The suspension swings this arm through a ball-jointed link, and the arm turns a sensor's shaft. Measure from the shaft's axis and from the end of the fixed bearing tower, outward positive. The shaft is 8 mm thick up to 1.3, then 6 mm with a knurl and a 5 mm groove up to 6.8, and ends in a 4 mm tip at 9.0. The tower's mouth is 16 mm wide, with a seal 1.2 mm down. Screw heads reach -0.5 at 18 mm from the axis. The link's socket takes a 10 mm ball centred 55 mm out at -7.4; its mouth is 11.8 mm wide, 4.5 mm from the ball's centre, and it sits 21° out of square. A hand may pull the ball with 50 N in any direction. Spray, grit and -40 to +105 °C; 200,000 a year.

Moulding the arm over the shaft saves a joint that could work loose, and lets the ball be part of the arm. PA6-GF30 is tough enough for stones and makes a smooth ball against the socket.

The arm tapers from 21 to 14 mm and is 6 mm deep, starting 2.3 mm beyond the tower so that it clears the screws. Pockets 3.5 mm deep leave a 2.5 mm floor, 1.7 mm rims and ribs of 1.4 to 1.8 mm, which cool evenly.

The neck is 6.5 mm thick, which lets the socket tilt about 26°, and it is cored from the front to avoid sinks. A sideways 50 N, 7.2 mm from its weakest section of 26 mm³, gives 14 MPa. A pull along the shaft bends the arm's root harder, at an estimated 60 MPa, to be tested hot.

The hub runs 0.3 mm off the tower, and a skirt 1.1 mm long reaches into its mouth to keep spray from the seal.

CAD program (CadQuery, mm):

```python
"""Lever. Moulded over the shaft, whose room is the pocket.

z runs outward along the shaft's axis, and the bearing tower ends at z = 31.7; the arm points along +y.
"""

import math
import cadquery as cq

HUB_D = 21
HUB_Z = 32
BUSH_Z = 15
BUSH_L = 10
SEAL_BORE = 8
TIP_D, TIP_Z = 4, 40.7
SHAFT_D, JOURNAL_D, SHAFT_Z, TRACK_Z, TRACK_END = 6, 5.96, 9.9, BUSH_Z + BUSH_L, 33
ANCHOR_D, ANCHOR_Z, ANCHOR_L, KNURL_END = 5, 34, 1.2, 38.5  # the groove and knurl that the lever is moulded into
WASHER_T = 0.5
END_FLOAT = 0.2
CLIP_BORE = 5
CLIP_T = 0.7
CLIP_Z = BUSH_Z - WASHER_T - END_FLOAT - CLIP_T
MAGNET_D, MAGNET_T, MAGNET_Z = 4, 2.5, 9.4
LEVER_R, LEVER_TIP_D, LEVER_BACK, LEVER_SEAM, LEVER_FRONT = 55, 14, 34, 35, 40
DISC_D, DISC_Z, GROOVE_D, NOSE_R = 13, 41, 17.8, 2.3
LEVER_RIM, LEVER_RIB, CROSS_RIB, POCKET_END, POCKET_DEPTH = 1.7, 1.4, 1.8, 46.5, 3.5
RING_Y, RING_D, RING_BORE = 38, 8.8, 5.8
STAR_Y, STAR_D, STAR_L, STAR_ANGLE = 23.5, 7, 36, 30
WELL_D, WELL_DEPTH, GATE_D = 4.2, 2.5, 1.6
BALL_D, BALL_Z, NECK_D, NECK_FLARE, HOLLOW_D, HOLLOW_FLOOR_D = 10, 24.3, 6.5, 2.5, 9.2, 6
SLOT_Y, SLOT_L, SLOT_W, SLOT_DEPTH = 48.6, 10, 1.6, 3  # cores the arm's thick end from behind
SKIRT_D, SKIRT_T, SKIRT_L = 15.4, 1, 1.1


def outline(corners):
    """A sketch from corners (x, y) or (x, y, radius)."""
    points = [c[:2] for c in corners]
    sketch = cq.Sketch().polygon(points + points[:1])
    for x, y, radius in (c for c in corners if len(c) == 3):
        sketch.reset().vertices(cq.selectors.NearestToPointSelector((x, y, 0))).fillet(radius)
    return sketch.reset()


def spin(corners, y=0, angle=360):
    """Revolves a half section (r, z) about the upright axis through (0, y)."""
    section = cq.Workplane("XZ", origin=(0, y, 0)).placeSketch(outline(corners))
    return section.revolve(angle, (0, 0, 0), (0, 1, 0))


def level(z, y=0):
    return cq.Workplane("XY", origin=(0, y, z))


def shaft_section():
    """Magnet cup, journal, the collar that is thrust face and seal track, knurl, and the tip that shows in the hub."""
    # The knurl is drawn plain, at its blank's diameter
    cup, journal, track, knurl, tip = MAGNET_D / 2 + 0.05, JOURNAL_D / 2, SEAL_BORE / 2, SHAFT_D / 2, TIP_D / 2
    floor = MAGNET_Z + MAGNET_T
    return [(0, floor), (cup, floor), (cup, SHAFT_Z), (journal - 0.2, SHAFT_Z), (journal, SHAFT_Z + 0.4), (journal, TRACK_Z),
            (track - 0.25, TRACK_Z), (track, TRACK_Z + 0.9), (track, TRACK_END - 0.3), (track - 0.3, TRACK_END), (knurl, TRACK_END),
            (knurl, KNURL_END), (tip, KNURL_END + 1.5), (tip, TIP_Z), (0, TIP_Z)]


SHAFT_GROOVES = [(CLIP_BORE, CLIP_Z, CLIP_Z + CLIP_T + 0.05), (ANCHOR_D, ANCHOR_Z, ANCHOR_Z + ANCHOR_L)]


def make_shaft():
    shaft = spin(shaft_section())
    for d, start, end in SHAFT_GROOVES:
        shaft = shaft.cut(spin([(d / 2, start), (SHAFT_D, start), (SHAFT_D, end), (d / 2, end)]))
    return shaft


def lever_plan(inset=0):
    """The tapered arm, tangent to its hub and its tip."""
    hub, tip = HUB_D / 2 - inset, LEVER_TIP_D / 2 - inset
    s = (hub - tip) / LEVER_R
    c = math.sqrt(1 - s * s)
    return (
        cq.Sketch()
        .arc((-hub * c, hub * s), (0, -hub), (hub * c, hub * s))
        .segment((hub * c, hub * s), (tip * c, LEVER_R + tip * s))
        .arc((tip * c, LEVER_R + tip * s), (0, LEVER_R + tip), (-tip * c, LEVER_R + tip * s))
        .segment((-tip * c, LEVER_R + tip * s), (-hub * c, hub * s))
        .assemble()
        .reset()
    )


def lever_pockets():
    """What the spine, the ring, the cross rib and the two diagonals leave open."""
    field = (
        lever_plan(LEVER_RIM)
        .push([(0, POCKET_END + HUB_D / 2)])
        .rect(HUB_D, HUB_D, mode="s")
        .reset()
        .circle(HUB_D / 2, mode="s")
        .rect(LEVER_RIB, 2 * LEVER_R, mode="s")
        .push([(0, RING_Y)])
        .circle(RING_D / 2, mode="s")
        .rect(HUB_D, CROSS_RIB, mode="s")
        .reset()
        .push([(0, STAR_Y)])
        .circle(STAR_D / 2, mode="s")
        .rect(LEVER_RIB, STAR_L, angle=STAR_ANGLE, mode="s")
        .rect(LEVER_RIB, STAR_L, angle=-STAR_ANGLE, mode="s")
        .reset()
        .clean()
    )
    pockets = cq.Sketch()
    for face in field:
        if face.Area() > 4:
            pockets.face(face.outerWire().offset2D(-0.5)[0].offset2D(0.5)[0])
    return pockets.push([(0, RING_Y)]).circle(RING_BORE / 2).reset()


def hollow_section(d):
    """A drop, pointing at the hub."""
    corner, radius = d / math.sqrt(2), 0.49 * d
    return outline([(0, -corner, d / 8), (corner, 0, radius), (0, corner, radius), (-corner, 0, radius)])


pocket = True

hub, disc, groove, skirt, neck = HUB_D / 2, DISC_D / 2, GROOVE_D / 2, SKIRT_D / 2, NECK_D / 2

lever = level(LEVER_SEAM).placeSketch(lever_plan()).extrude(LEVER_FRONT - LEVER_SEAM, taper=1)
lever = lever.union(level(LEVER_SEAM).placeSketch(lever_plan()).extrude(LEVER_BACK - LEVER_SEAM, taper=1))
lever = lever.faces(">Z").edges().fillet(1.3)
lever = lever.faces("<Z").edges().fillet(0.8)

# the nose is rounded more than the sides
nose = LEVER_TIP_D / 2 + 2
waste = [(0, LEVER_FRONT + 0.05), (nose, LEVER_FRONT + 0.05, NOSE_R), (nose, LEVER_SEAM), (nose + 1, LEVER_SEAM), (nose + 1, DISC_Z), (0, DISC_Z)]
lever = lever.cut(spin(waste, LEVER_R - 2, 180))

# hub, with a skirt that keeps spray off the seal; the groove round its disc; the dimple over the shaft's tip
lip = HUB_Z - SKIRT_L
lever = lever.union(
    spin([(0, HUB_Z), (skirt - SKIRT_T, HUB_Z), (skirt - SKIRT_T, lip), (skirt, lip), (skirt, HUB_Z), (hub - 0.1, HUB_Z, 0.8),
          (hub - 0.05, LEVER_SEAM), (disc, LEVER_SEAM), (disc, DISC_Z), (0, DISC_Z)])
)
lever = lever.cut(spin([(disc + 0.1, LEVER_SEAM), (groove - 0.1, LEVER_SEAM), (groove, DISC_Z), (disc - 0.05, DISC_Z)]))
lever = lever.cut(level(TIP_Z).circle(TIP_D / 2).extrude(DISC_Z - TIP_Z))

# pockets, and the gate's stub in its well
lever = lever.cut(level(LEVER_FRONT).placeSketch(lever_pockets()).extrude(-POCKET_DEPTH, taper=1))
well = LEVER_FRONT - WELL_DEPTH
lever = lever.cut(level(well, STAR_Y).circle(WELL_D / 2).extrude(WELL_DEPTH))
lever = lever.union(spin([(0, well), (GATE_D / 2 + 0.1, well), (GATE_D / 2, DISC_Z), (0, DISC_Z)], STAR_Y))
lever = lever.cut(level(LEVER_BACK, SLOT_Y).slot2D(SLOT_L, SLOT_W).extrude(SLOT_DEPTH, taper=1))

# ball on its neck, cored from a drop-shaped hollow in the front
lever = lever.union(level(BALL_Z, LEVER_R).sphere(BALL_D / 2))
lever = lever.union(
    spin([(0, BALL_Z), (neck, BALL_Z), (neck, LEVER_BACK - NECK_FLARE), (neck + NECK_FLARE / 2, LEVER_BACK), (0, LEVER_BACK)], LEVER_R)
)
lever = lever.cut(spin([(0, BALL_Z - 2), (1.2, BALL_Z - 2), (1.5, LEVER_FRONT), (0, LEVER_FRONT)], LEVER_R))
hollow_floor = hollow_section(HOLLOW_FLOOR_D).moved(cq.Location(cq.Vector(0, 0, LEVER_BACK + 1 - LEVER_FRONT)))
lever = lever.cut(level(LEVER_FRONT, LEVER_R).placeSketch(hollow_section(HOLLOW_D), hollow_floor).loft())

if pocket:
    lever = lever.cut(make_shaft())

result = lever
```
